Probe signals leave a dark box through a panel of connectors in its side wall. The wall is 1.5 mm sheet with a window of 228.6 x 63.5 mm, and the panel lies against its inside. All positions are from the window's centre, x along it.

The wall has 3.4 mm holes for M3 screws from outside: at y = ±43.5, x = 0, ±50.8 and ±101.6; and at x = ±125.5, y = 0 and ±28.

It takes twelve triaxial jacks, M10 x 0.75 with 17 mm flanges, in two rows at y = ±14.5, at x = -89.5, -67, -5.5, 17, 63.5 and 89. An interlock socket, M7 x 0.5, goes at (103, 0). Eight M2.5 screws go at y = ±14.5, x = -103, -53.5, -19 and 30.5.

Hands plug leads in and out, which carry up to 200 V, so the panel must be earthed. The wall is earthed, under its paint. No light may pass. Two per station, 80 a year.

Everything is fitted from outside while the panel sits inside, so every hole is a thread and no nut has to be held in the box. That needs more than sheet: 3 mm of 6061-T6 gives six turns of M3 and four of M10 x 0.75. The blank is laser-cut and anodised black, so that it doesn't reflect, and is tapped only then. Anodising insulates, and the bare threads join the jacks' shells and the M3 screws to the plate. Under the heads of two M3 screws the wall must be masked when it is painted, so that they sit flat on bare steel and earth the plate, and that path is measured before any lead is plugged in. Toothed washers would bite through the paint, but they hold the heads off and let light into the holes, only about 5 mm from the plate's edge.

The plate is 265 x 100 mm and laps the window by about 18 mm all round. Sixteen screws on that border, no more than about 51 mm apart, pull it flat against the sheet, and light would have to cross the whole lap.

The jacks' nearest pitch is 22.5 mm, which leaves 5.5 mm between flanges for fingers. The interlock socket sits apart at the end, between the rows. Unused places can be closed with plugs in the same threads.

The model, in CadQuery:

```python
"""Jack plate."""

import cadquery as cq

BOTH = (-1, 1)
PORT_R = 4
PORT_PITCH = 50.8
PORT_SCREWS = [(i * PORT_PITCH, s * 43.5) for i in range(-2, 3) for s in BOTH] + [(s * 125.5, i * 28) for i in range(-1, 2) for s in BOTH]
PLATE_L, PLATE_W, PLATE_T = 265, 100, 3
JACKS = [(x, s * 14.5) for s in (1, -1) for x in (-89.5, -67, -5.5, 17, 63.5, 89)]
JACK_GUARD_SCREWS = [(x, s * 14.5) for s in BOTH for x in (-103, -53.5, -19, 30.5)]
JACK_THREAD, INTERLOCK_X, INTERLOCK_THREAD = (10, 0.75), 103, (7, 0.5)


def make_port_plate():
    """z = 0 lies against the inside of the wall."""
    return (
        cq.Workplane("XY")
        .rect(PLATE_L, PLATE_W)
        .extrude(-PLATE_T)
        .edges("|Z")
        .fillet(PORT_R)
        .pushPoints(PORT_SCREWS)
        .hole(3)
    )


result = (
    make_port_plate()
    .pushPoints(JACKS)
    .hole(JACK_THREAD[0])
    .pushPoints([(INTERLOCK_X, 0)])
    .hole(INTERLOCK_THREAD[0])
    .pushPoints(JACK_GUARD_SCREWS)
    .hole(2.5)
)
```
